Everything a loaded barbell puts on its rest goes through this pin into the rack's upright. The upright is a 75 mm square tube with 3 mm walls and a 25.8 mm hole in front and back. The rest's back is a 10 mm plate with a 30.4 mm hole, standing 7 mm off the tube. The pin is fixed in that hole for good, and a liner lies flat over the plate's front, so nothing may stand proud there. The load is 2,225 N, 68 mm in front of the tube's front wall, or 107 mm at worst. People hang the rest by feel, many times a day. Pin and plate are painted together. 4,000 a year.

The pin should reach both walls, so that they take the tilt as a pair of forces. The worst bending is at the front wall: 2,225 × 107 = 238 N·m. On a 25 mm shank that is 155 MPa, comfortable for S355, which also welds well.

With paint on pin and hole there is still about 0.7 mm of play. The shank is 84 mm long and stands 8 mm out behind the tube. A 3 mm chamfer helps it find the holes.

The 30 mm head makes a shoulder that cannot enter the tube. It starts 1 mm off the front wall and is 12 mm long: 6 mm bridges the gap and 6 mm sits in the plate. That leaves a recess 4 mm deep for a plug weld below the liner. The pin is turned from bar of the head's diameter and parted off.

The model, in CadQuery:

```python
"""Cup pin. The head's shoulder, which faces the tube, is z = 0."""

import cadquery as cq

HEAVY = 10
LIGHT = 6
PIN_D = 25
PIN_L = 84
PIN_HEAD = 30
PIN_SUNK = 4
PIN_LEAD = 3

head = (
    cq.Workplane("XY")
    .circle(PIN_HEAD / 2)
    .extrude(-(LIGHT + HEAVY - PIN_SUNK))  # sunk in the cradle to leave room for the weld
)
shank = (
    cq.Workplane("XY")
    .circle(PIN_D / 2)
    .extrude(PIN_L)
    .faces(">Z")
    .edges()
    .chamfer(PIN_LEAD)
)

result = head.union(shank)
```
